Background: a level sensor looks sideways through the wall of a feeder bowl. It has to be set by hand for height and direction, and must then stay put beside a machine that vibrates.

Requirements, from the axis of the upright post, with x away from the sensor:

- The post is Ø11.96 and smooth.
- The sensor hangs on an arm, a plate 6 thick and 22 high, whose near face is at x = -14. An M5 x 12 countersunk screw comes through the arm at y = 0, mid-height.
- Sensor, plug and arm weigh about 0.15 kg, centred some 47 mm from the post.
- One hex key should free it, to slide and to swing.
- Indoors, 200 a year.

One screw has to free both height and direction, so I use a slit clamp on the round post. The body is a short bar of 6061, Ø22 to match the arm's height, lying across the post from x = -14 to 18.

The Ø12 cross bore gives 0.04 of play on the post. A 1.5 slit runs from the bore out through the far end, and an M4 screw at x = 12 closes it. The screw's head sits in a pocket on one side, and its thread is in the other half, so there is no nut to hold. The load is only 1.5 N at 47 mm, or 0.07 N m, which M4 holds easily.

The flat end takes the arm. Between that face and the bore there are 8 mm of metal. The M5 x 12 screw uses 6 of them and stops 2 short of the post.

Turning makes the outside, the end thread and a 2 mm chamfer; bore, screw hole and slit are milled afterwards.

CAD program (OpenSCAD, mm):

```openscad
// Sensor holder.

$fn = 96;

eps = 0.01;

M4_CLEAR = 4.5;
M4_CAP_HEAD = 7;
SLIT = 1.5;
SENSOR_PIN = 12;
HOLDER_R = 11;
HOLDER_X = [-14, 18];
HOLDER_CHAMFER = 2;
HOLDER_SCREW = [12, -6, 0];
ARM_X = [-20, HOLDER_X[0]];
ARM_SCREW = [ARM_X[0], 0, 0];

// Where a screw bears: z points out of the work.
module seat_front(at) {
    translate(at) rotate([90, 0, 0]) children();
}

module seat_left(at) {
    translate(at) rotate([0, -90, 0]) children();
}

module drill(d, depth) {
    translate([0, 0, -depth]) cylinder(d = d, h = depth + eps);
}

module counterbore(clear, head, depth, head_room) {
    drill(clear, depth);
    cylinder(d = head + 1, h = head_room);
}

module body() {
    rotate([0, 90, 0])
        rotate_extrude()
            polygon([
                [0, HOLDER_X[0]],
                [HOLDER_R, HOLDER_X[0]],
                [HOLDER_R, HOLDER_X[1] - HOLDER_CHAMFER],
                [HOLDER_R - HOLDER_CHAMFER, HOLDER_X[1]],
                [0, HOLDER_X[1]]
            ]);
}

difference() {
    body();

    translate([0, 0, HOLDER_R]) drill(SENSOR_PIN, 2 * HOLDER_R + eps);

    translate([0, -SLIT / 2, -HOLDER_R - eps])
        cube([HOLDER_X[1] + eps, SLIT, 2 * (HOLDER_R + eps)]);

    seat_front(HOLDER_SCREW) {
        drill(4, 2 * HOLDER_R);  // M4 beyond the slit
        counterbore(M4_CLEAR, M4_CAP_HEAD, 6, HOLDER_R);
    }

    seat_left(ARM_SCREW) drill(5, -ARM_X[0]);  // M5
}
```
